In a coupling for 24 acid lines, two of these pads lie face to face in a recess of 24 x 22 mm with 4.5 mm corners, and between them the lines' flanges, 3 mm across and 0.3 mm thick, meet in pairs. The recess closes to 3.5 mm for both pads together; each pad has to keep the flanges pressed for years while the PTFE creeps, and to seal round every 1.6 mm line against 0.8 bar of vacuum. From the pad's middle the lines stand in six columns 3.1 mm apart, with four at 3.6 mm pitch in each and every other column shifted by 1.8 mm. Trifluoroacetic acid may touch it, and 100 are used a year.

PTFE flanges relax, so something elastic has to follow them. Peroxide-cured EPDM of 40 Shore A stands the acid and is soft enough to press all 24 pairs, even if some flanges are thicker than others.

Each pad is 2 mm thick. Two make 4 mm in a 3.5 mm space, a squeeze of an eighth beside the flanges. A pair of flanges takes 0.6 mm of that space, so there the 4 mm of rubber has 2.9 mm left and is squeezed by 1.1 mm, or 28%.

Rubber hardly changes its volume, so it needs somewhere to go. The pad is 21 x 18 mm, which leaves 1.5 and 2 mm to the recess's walls; filled to the walls, it would act as a solid block and hold the coupling open.

The holes are 1.5 mm for 1.6 mm lines, so the rubber grips each line and seals round it. The nearest holes are 3.6 mm apart, which leaves 2.1 mm of rubber between them. Laser cutting places 24 small holes in soft sheet without pushing it aside.

The part in OpenSCAD (millimetres):

```openscad
// Coupling pad.

$fn = 96;

along = 8;
across = 6;
line_pitch = 1.8;
pad_t = 2;  // peroxide-cured EPDM sheet, 40 Shore A
pad_hole = 1.5;
levels = floor(across / 2);
gland_row = 3.1;
gland_holes = [
    for (level = [0 : levels - 1], lane = [0 : along - 1])
        [gland_row * (2 * level + lane % 2 - levels + 0.5),
         line_pitch * (lane - (along - 1) / 2)]
];
pad = [21, 18, 3];  // length, width, corner radius

module rounded_rectangle(length, width, radius) {
    offset(r = radius)
        square([length - 2 * radius, width - 2 * radius], center = true);
}

linear_extrude(height = pad_t)
    difference() {
        rounded_rectangle(pad[0], pad[1], pad[2]);
        for (p = gland_holes)
            translate(p)
                circle(d = pad_hole);
    }
```
